- Job: drives a rubber robot track by the horns on its inner face, 400 a year.
- Track: a horn every 62.8 mm. Each is 16 mm high, 26 mm long at the root and 8 mm at the tip. The cord lies 4 mm beyond the inner face.
- One turn must move the track eight links.
- Two rows of guide lugs leave 56 mm between them for the sprocket.
- Hub: a 35.9 mm boss and a flat flange with six M6 threads on a 60 mm circle. The screws pass through steel sleeves, 12 mm outside and 36 mm long, which are clamped on the flange.
- Peak torque: 60 N m, both ways.
- Runs in mud and grit, without grease.

It runs in mud without grease, so I choose nylon, which slides dry on the rubber and can't rust. At 400 a year it is machined from cast PA6 rod: turned, then the grooves are milled.

Eight links of 62.8 mm make a pitch circle of 160 mm. The cord lies 4 mm outside the rim, so the rim is 152 mm across. Each groove has a round bottom of 8 mm radius, 56 mm from the centre. The horn's tip reaches 60, which leaves 4 mm for dirt. Four millimetres below the rim the groove is 24.6 mm wide against the horn's 21.5, which leaves 1.6 mm on each side, and the corners are rounded by 4 mm to lead it in.

The sprocket is 36 mm wide, as long as the sleeves. These take the screws' clamping force, so creep in the nylon can't loosen them. They also drive it: 60 N m over six at 30 mm is 333 N each, under 1 MPa on the nylon.

The model, in FreeCAD:

```python
"""Sprocket."""

import math
import FreeCAD as App
import Part
from FreeCAD import Vector

LEAD_IN = 0.5  # chamfer on both ends of the bore
CORD_DEPTH = 4
TEETH, PITCH_D = 8, 160
SPROCKET_R = PITCH_D / 2 - CORD_DEPTH
SPROCKET_W, SPROCKET_PCD, SPROCKET_SCREWS = 36, 60, 6
SPROCKET_SLEEVE_D = 12  # the screws clamp steel sleeves, and these drive the nylon
SPROCKET_HOLE_D = SPROCKET_SLEEVE_D + 0.1
GROOVE_R, GROOVE_AT, GROOVE_ANGLE = 8, 64, 24
DRIVE_HUB_D = 36


def polar(at, distance, angle):
    return Vector(at[0] + distance * math.cos(math.radians(angle)), at[1] + distance * math.sin(math.radians(angle)), 0)


def bolt_circle(pcd, count, first=0):
    return [polar((0, 0), pcd / 2, first + 360 * k / count) for k in range(count)]


SPROCKET_HOLES = bolt_circle(SPROCKET_PCD, SPROCKET_SCREWS, 30)


def sprocket_outline():
    """A rim that carries the band, with a round-bottomed groove for each drive horn."""
    mouth = 2 * GROOVE_R + 14
    spread = math.sin(math.radians(GROOVE_ANGLE))
    normal = 90 + GROOVE_ANGLE
    bottom, outer = (GROOVE_AT, 0), (GROOVE_AT + mouth, 0)
    start, middle, end = [polar(bottom, GROOVE_R, a) for a in (normal, 180, -normal)]
    low, high = [polar(outer, GROOVE_R + mouth * spread, a) for a in (-normal, normal)]
    groove = Part.Face(Part.Wire([
        Part.Arc(start, middle, end).toShape(),
        Part.LineSegment(end, low).toShape(),
        Part.LineSegment(low, high).toShape(),
        Part.LineSegment(high, start).toShape(),
    ]))
    rim = Part.Face(Part.Wire(Part.makeCircle(SPROCKET_R)))
    grooves = [groove.rotated(Vector(0, 0, 0), Vector(0, 0, 1), 360 * k / TEETH) for k in range(TEETH)]
    return rim.cut(grooves).Faces[0]


sprocket = sprocket_outline().extrude(Vector(0, 0, SPROCKET_W))
corners = [e for e in sprocket.Edges
           if isinstance(e.Curve, Part.Line) and math.hypot(e.CenterOfMass.x, e.CenterOfMass.y) > SPROCKET_R - 0.01]
sprocket = sprocket.makeFillet(4, corners)

sprocket = sprocket.cut(Part.makeCylinder(DRIVE_HUB_D / 2, SPROCKET_W + 2, Vector(0, 0, -1)))
bore = [e for e in sprocket.Edges
        if isinstance(e.Curve, Part.Circle) and abs(e.Curve.Radius - DRIVE_HUB_D / 2) < 0.01]
sprocket = sprocket.makeChamfer(LEAD_IN, bore)

sprocket = sprocket.cut([Part.makeCylinder(SPROCKET_HOLE_D / 2, SPROCKET_W + 2, at + Vector(0, 0, -1))
                         for at in SPROCKET_HOLES])

result = sprocket
Part.show(result)
```
